A copper electrode lies along a steel mandrel and must be insulated from it. The voltage is only 7 V, but the current is 3 kA, and any leak would pass through the mandrel's bearings.

The copper's base is 30 mm wide and 1297 mm long, and the copper is 22 mm thick under the welding wheel. The wheel presses with 750 N. The steel flat below is 33 mm wide, and its middle lies 5 mm to one side of the copper's middle.

From the outer end, on the copper's centreline, seven M6 screws come up through the steel at 86 mm and then every 195 mm. Each wears an insulating sleeve of 8.8 mm. Two water fittings, 14 mm across corners, pass at 1196 and 1226 mm. Warm, sometimes damp. 20 a year.

The strip must insulate without giving way under the wheel. Spread at 45 degrees through 22 mm of copper, 750 N lies on about 44 by 30 mm, or 0.6 MPa. Phenolic laminate carries that easily and stands warmth and damp.

For 7 V, 3 mm is far more than the insulation needs, but it keeps a visible gap that dirt does not bridge at once. The strip is sawn to 30 by 1297 mm and drilled in a jig.

It matches the copper's base, not the steel flat. It therefore overhangs the flat by 3.5 mm on one side, and no copper lies bare above steel.

The screw holes are 9 mm, so the sleeves reach up into the strip and leave no bare screw at the joint. The two 16 mm holes clear the water fittings by 1 mm all round.

The part in CadQuery (millimetres):

```python
"""Electrode insulator.

The origin is on the mandrel's axis, at its pivot: the strip's outer end lies at x = -1396, and the copper's centreline at y = 5.
"""

import cadquery as cq

PLATE_T = 20
MANDREL_FLAT = 28
MANDREL_X = (-1379, 30)
ELECTRODE_SETBACK = 3  # copper and strip run out over the 20 mm steel plate on the mandrel's end, and stop so far short of its outer face, clear of the earthed steel cap on it
ELECTRODE_X = (MANDREL_X[0] - PLATE_T + ELECTRODE_SETBACK, -99)
ELECTRODE_Y = (-10, 20)
STRIP_TOP = MANDREL_FLAT + 3
SOLE_Y = sum(ELECTRODE_Y) / 2
WATER_PORTS_X = (-170, -200)
FITTING_HOLE = 16
ELECTRODE_SCREWS_X = [-1310 + 195 * k for k in range(7)]
ELECTRODE_BUSH = (9, 14, 3)


strip = (
    cq.Workplane("XY", origin=(ELECTRODE_X[0], ELECTRODE_Y[0], MANDREL_FLAT))
    .box(
        ELECTRODE_X[1] - ELECTRODE_X[0],
        ELECTRODE_Y[1] - ELECTRODE_Y[0],
        STRIP_TOP - MANDREL_FLAT,
        centered=False,
    )
    .faces(">Z")
    .workplane(origin=(0, SOLE_Y, STRIP_TOP))
    .pushPoints([(x, 0) for x in ELECTRODE_SCREWS_X])
    .hole(ELECTRODE_BUSH[0])
    .faces(">Z")
    .workplane(origin=(0, SOLE_Y, STRIP_TOP))
    .pushPoints([(x, 0) for x in WATER_PORTS_X])
    .hole(FITTING_HOLE)
)

result = strip
```
